Gas lines leave the poles of our titanium pressure vessels at a right angle. We need the welded fitting that makes the turn.

Datum is the vessel's outer face at the pole: a flat 60 mm across with a 10 mm hole in its middle. The line is a 6 mm titanium tube, and its axis runs 32 mm above that face. The same fitting serves helium bottles at 23 MPa and propellant tanks at 2 MPa, so size it for the bottles. It must not leak over the whole flight, in vacuum.

There is ample room around it. We use twenty a year, which doesn't pay for a special forging.

With room to spare and twenty a year, a block is the simplest answer: 40 mm square titanium bar, sawn 50 mm long and drilled from two sides. Grade 2 welds to vessel and tube without a change of metal.

The foot's corners lie 28.3 mm from its centre, just inside the 30 mm radius of the flat, so the foot sits on a level face all round.

A 10 mm blind hole comes up from the foot to 38 mm, past the line's axis. A 4 mm hole at 32 mm height meets it from one side. No plug is needed, as neither hole breaks out opposite. The line's hole begins as a socket for the tube, 6.1 mm wide and 10 mm deep, which ends 5 mm short of the bore. A plain 6 mm hole would be just the tube's own size, with no play to enter and no shoulder to stop it. The tube is pushed home, drawn back 1 mm so that the weld can shrink freely, and welded round at the block's face.

Treated as a thick tube of 10 mm bore and 40 mm outside, the bore sees 23 × 425 / 375 = 26 MPa. Even three times that where the holes cross is mild. The weld at the foot needs more care: gas creeps under the foot as far as the weld, and 23 MPa on 40 × 40 mm lifts the block with 37 kN, or 230 N per millimetre of weld. On the bottles it must be a 6 mm fillet, whose 4.2 mm throat sees 55 MPa, a fifth of grade 2's yield. At the corners it runs about 4 mm past the flat, where the dome falls away by less than 1 mm. The price is about 0.35 kg apiece.

CAD program (OpenSCAD, mm):

```openscad
// Elbow.

$fn = 96;

TEE = 40;
TEE_H = 50;
GAS_D = 6;

TEE_BORE = 10;
TEE_PORT = TEE_H - 18;
ELBOW_SOCKET = [GAS_D + 0.1, 10];  // the tube's socket, diameter and depth
ELBOW_WAY = 4;                     // the hole from its shoulder to the bore

eps = 0.01;

// A place on the +x wall: z outward.
module on_wall(r, z) {
    translate([r, 0, z]) rotate([0, 90, 0]) children();
}

// A hole that runs from its place along -z.
module bore(d, depth) {
    translate([0, 0, -depth]) cylinder(d = d, h = depth + eps);
}

// A hole that ends in the drill's point.
module blind_bore(d, depth) {
    rotate_extrude()
        polygon([[0, eps], [d / 2, eps], [d / 2, -depth], [0, -depth - 0.3 * d]]);
}

module elbow() {
    difference() {
        translate([-TEE / 2, -TEE / 2, 0]) cube([TEE, TEE, TEE_H]);
        rotate([180, 0, 0]) blind_bore(TEE_BORE, TEE_PORT + 6);
        on_wall(TEE / 2, TEE_PORT) {
            bore(ELBOW_WAY, TEE / 2);
            bore(ELBOW_SOCKET[0], ELBOW_SOCKET[1]);
        }
    }
}

elbow();
```
